A ratchet lock holds a wearer's raised arm against 29.4 N m, and this is its housing, 120 a year, for left and right arms alike. Take the shaft axis and the inner face as datums, with x towards the fixed arm member. That member is held by four M4 screws at x 54 and 74, y ±15. The shaft's 36 mm flange turns in the first 3 mm; its bush is 23 mm outside, with a 30 mm flange seated at 5.1. A 70 mm wheel turns between heights 12 and 17, under a lid at 17.5. The pawl's 6 mm pin stands at x 41, y +12 or −12 by hand, and takes 850 N shared with the lid; a 3 mm spring pushes the pawl's tail along y at x 54. A 5 mm stop pin projects inward at x 27.5. Two M3 screws at x 73, y ±8 hold a bracket. Four more M3 screws hold the lid, on a 40.5 mm radius at 72, 144, 216 and 288° from x.

At this volume the housing is milled from 6061-T6 in two set-ups: bush seat and pin holes together from the inner face, so that shaft and pawl stay true to each other, then the chamber. The spring bores follow in a jig.

The plan is a 90 mm disc that blends into a 42 mm neck for the four M4 screws. At their 18 mm radius the torque alone puts 29.4 / (4 × 0.018) = 410 N on each.

The wall is 2.5 mm and the lightening well leaves a 2 mm floor, but metal stays where load enters: a 42 mm hub round the bush, a rib at the stop pin, and a deck 11.5 mm high under the pawl. The deck gives the pawl's pin a long press fit.

Pin holes and spring bores are mirrored about the neck, so one body serves both arms, and the spare pin helps to locate the lid. Pocket corners of 3.2 mm let a 6 mm cutter through.

CAD program (CadQuery, mm):

```python
"""Lock body."""

import math
import cadquery as cq

RIGHT, LEFT = 1, -1
HANDS = (RIGHT, LEFT)
PITCH = {2.5: 0.45, 3: 0.5, 4: 0.7, 5: 0.8, 8: 1.25}
LEAD = 0.4  # lead-in chamfer
DOWEL_FIT = 0.02  # reamed under size for a pressed m6 dowel, over size where it slips in
BODY_R, NECK_W, NECK_END, NECK_BLEND, BODY_H, BODY_EDGE = 45, 42, 80, 45, 17.5, 0.8
BODY_WALL, BODY_FLOOR, DECK, HUB_R, RIB_W, POCKET_R = 2.5, 2, 11.5, 21, 12, 3.2
MAIN_BUSH = (20, 23, 7, 30, 1.5)
THRUST_Z = 3.5
END_PLAY = 0.1
FLANGE_ROOM = 1
MAIN_SEAT_Z = THRUST_Z + END_PLAY + MAIN_BUSH[4]
RECESS_D = 37
RECESS_H = 3.3
WHEEL_T = 5
WHEEL_Z = 12
PAWL_Z = WHEEL_Z + WHEEL_T / 2
PAWL_PIN = (41, 12)
PAWL_PIN_D = 6
PAWL_TAIL, SPRING_X, SPRING_PLUG = (60, -7), 54, (4, 4)  # the tail's end and the face that the spring presses; the set screw behind the spring
CHAMBER_END, TAIL_ROOM = 48.5, (62, 20)
STOP_R = 27.5
STOP_PIN_D = 5
NECK_HOLES = [(x, y) for x in (54, 74) for y in (-15, 15)]  # four M4 on 20 x 30
NECK_THREAD, RIM_THREAD, FOOT_THREAD = 7.2, 8, 9
RIM_SCREW_R, RIM_BOSS_R, RIM_ANGLES = 40.5, 4, (72, 144, 216, 288)
FOOT_HOLES = [(73, -8), (73, 8)]
SPRINGS = {"pawl": dict(outer=3, wire=0.3, active_coils=12, fitted_length=10, free_length=12.7)}  # 0.8 N, and 1.5 N lifted
SPRING_WALL = SPRINGS["pawl"]["fitted_length"] - PAWL_TAIL[1]


def polar(r, angle):
    return (r * math.cos(math.radians(angle)), r * math.sin(math.radians(angle)))


def span(x0, x1, width):
    """A block as high as the body, from x0 to x1 and centred on y = 0."""
    return cq.Workplane(origin=(x0, -width / 2, 0)).box(x1 - x0, width, BODY_H, centered=False)


def pocket(x0, x1, width):
    """Such a block with rounded corners."""
    return span(x0, x1, width).edges("|Z").fillet(POCKET_R)


def turned(profile):
    """A body of revolution about z, from (radius, z) corners."""
    return cq.Workplane("XZ").polyline(profile).close().revolve(360, (0, 0), (0, 1))


def tapped(d, depth):
    """A blind tapped hole from z = 0 down, with the core drilled on past the thread."""
    core, end = (d - PITCH[d]) / 2, depth + 2.5 * PITCH[d]
    return turned([(0, 0), (d / 2, 0), (d / 2, -depth), (core, -depth), (core, -end), (0, -end - 0.36 * core)])


def bore(d, depth):
    """A bore from z = 0 down, with a lead-in at its mouth."""
    r = d / 2
    return turned([(0, 0), (r + LEAD, 0), (r, -LEAD), (r, -depth), (0, -depth)])


def sink(part, tool, z, points):
    """Takes the tool out of the part at each place."""
    for x, y in points:
        part = part.cut(tool.translate((x, y, z)))
    return part


def up(tool):
    """The tool turned over, to work from below."""
    return tool.rotate((0, 0, 0), (1, 0, 0), 180)


PAWL_PINS = [PAWL_PIN, (PAWL_PIN[0], -PAWL_PIN[1])]  # one carries the pawl, by the hand of the lock; both dowel the lid
RIM_SCREWS = [polar(RIM_SCREW_R, a) for a in RIM_ANGLES]
PLUG_THREAD_END = SPRING_WALL - 1.5 * PITCH[SPRING_PLUG[0]]


def lock_outline(inset=0):
    """The round body and its neck, joined by tangent blends."""
    r, w, end, blend = BODY_R - inset, NECK_W / 2 - inset, NECK_END - inset, NECK_BLEND + inset
    cy = w + blend  # centre of the blend
    cx = math.sqrt((r + blend) ** 2 - cy**2)
    tx, ty = cx * r / (r + blend), cy * r / (r + blend)  # where it meets the round body
    half = math.atan2(cx, cy) / 2
    mx, my = cx - blend * math.sin(half), cy - blend * math.cos(half)
    return (
        cq.Workplane()
        .moveTo(tx, -ty)
        .threePointArc((-r, 0), (tx, ty))
        .threePointArc((mx, my), (cx, w))
        .lineTo(end, w)
        .lineTo(end, -w)
        .lineTo(cx, -w)
        .threePointArc((mx, -my), (tx, -ty))
        .close()
    )


def make_chamber():
    """The room of wheel and pawl, inside the wall and the screw bosses."""
    bosses = (
        cq.Workplane()
        .polarArray(RIM_SCREW_R, RIM_ANGLES[0], RIM_ANGLES[-1] - RIM_ANGLES[0], len(RIM_ANGLES))
        .circle(RIM_BOSS_R)
        .extrude(BODY_H)
    )

    def sharp(edge):
        c = edge.Center()
        at_boss = c.x < 20 and math.hypot(c.x, c.y) > BODY_R - BODY_WALL - 0.01
        return at_boss or c.x > CHAMBER_END - 0.01

    return (
        lock_outline(BODY_WALL)
        .extrude(BODY_H)
        .cut(span(CHAMBER_END, NECK_END, 2 * BODY_R))
        .cut(bosses)
        .edges("|Z")
        .filter(sharp)
        .fillet(POCKET_R)
    )


def make_well(chamber):
    """The lightening well round the bearing hub, which leaves a rib for the stop pin and the deck under the pawl."""
    well_end = PAWL_PIN[0] - 7

    def sharp(edge):
        c = edge.Center()
        return c.x > well_end - 0.01 or math.hypot(c.x, c.y) < HUB_R + 0.01

    return (
        chamber
        .cut(cq.Workplane().circle(HUB_R).extrude(BODY_H))
        .cut(span(0, well_end, RIB_W))
        .cut(span(well_end, NECK_END, 2 * BODY_R))
        .edges("|Z")
        .filter(sharp)
        .fillet(POCKET_R)
    )


def make_lock_body():
    tail_end, tail_w = TAIL_ROOM
    body = (
        lock_outline()
        .extrude(BODY_H)
        .edges("|Z and >X")
        .fillet(3)
        .faces("<Z")
        .edges()
        .chamfer(BODY_EDGE)
    )

    chamber = make_chamber()
    upper = chamber.union(pocket(PAWL_PIN[0], tail_end, tail_w))
    body = body.cut(upper.translate((0, 0, DECK)))

    tail = pocket(CHAMBER_END, tail_end + 2, tail_w).union(
        pocket(tail_end - 2, tail_end + 6.5, NECK_W - 2 * BODY_WALL)
    )
    body = body.cut(make_well(chamber).translate((0, 0, BODY_FLOOR)))
    body = body.cut(tail.translate((0, 0, BODY_FLOOR)))

    body = sink(body, up(bore(RECESS_D, RECESS_H)), 0, [(0, 0)])
    body = body.cut(cq.Workplane().circle((MAIN_BUSH[3] + FLANGE_ROOM) / 2).extrude(MAIN_SEAT_Z))
    body = sink(body, up(bore(MAIN_BUSH[1], DECK)), MAIN_SEAT_Z, [(0, 0)])  # H7

    for side in HANDS:  # the hand of the lock decides which takes the spring
        mouth = cq.Workplane("XZ", origin=(SPRING_X, side * (NECK_W / 2 + 2), PAWL_Z))
        core = mouth.circle((SPRING_PLUG[0] - PITCH[SPRING_PLUG[0]]) / 2).extrude(side * NECK_W / 2)
        body = body.cut(core)
        mouth = cq.Workplane("XZ", origin=(SPRING_X, side * (NECK_W / 2 + 2), PAWL_Z))
        thread = mouth.circle(SPRING_PLUG[0] / 2).extrude(side * (NECK_W / 2 + 2 - PLUG_THREAD_END))
        body = body.cut(thread)

    body = sink(body, bore(PAWL_PIN_D - DOWEL_FIT, DECK), DECK, PAWL_PINS)
    body = sink(body, up(bore(STOP_PIN_D - DOWEL_FIT, DECK)), 0, [(STOP_R, 0)])
    body = sink(body, up(tapped(4, NECK_THREAD)), 0, NECK_HOLES)
    body = sink(body, tapped(3, RIM_THREAD), BODY_H, RIM_SCREWS)
    body = sink(body, tapped(3, FOOT_THREAD), BODY_H, FOOT_HOLES)
    return body


result = make_lock_body()
```
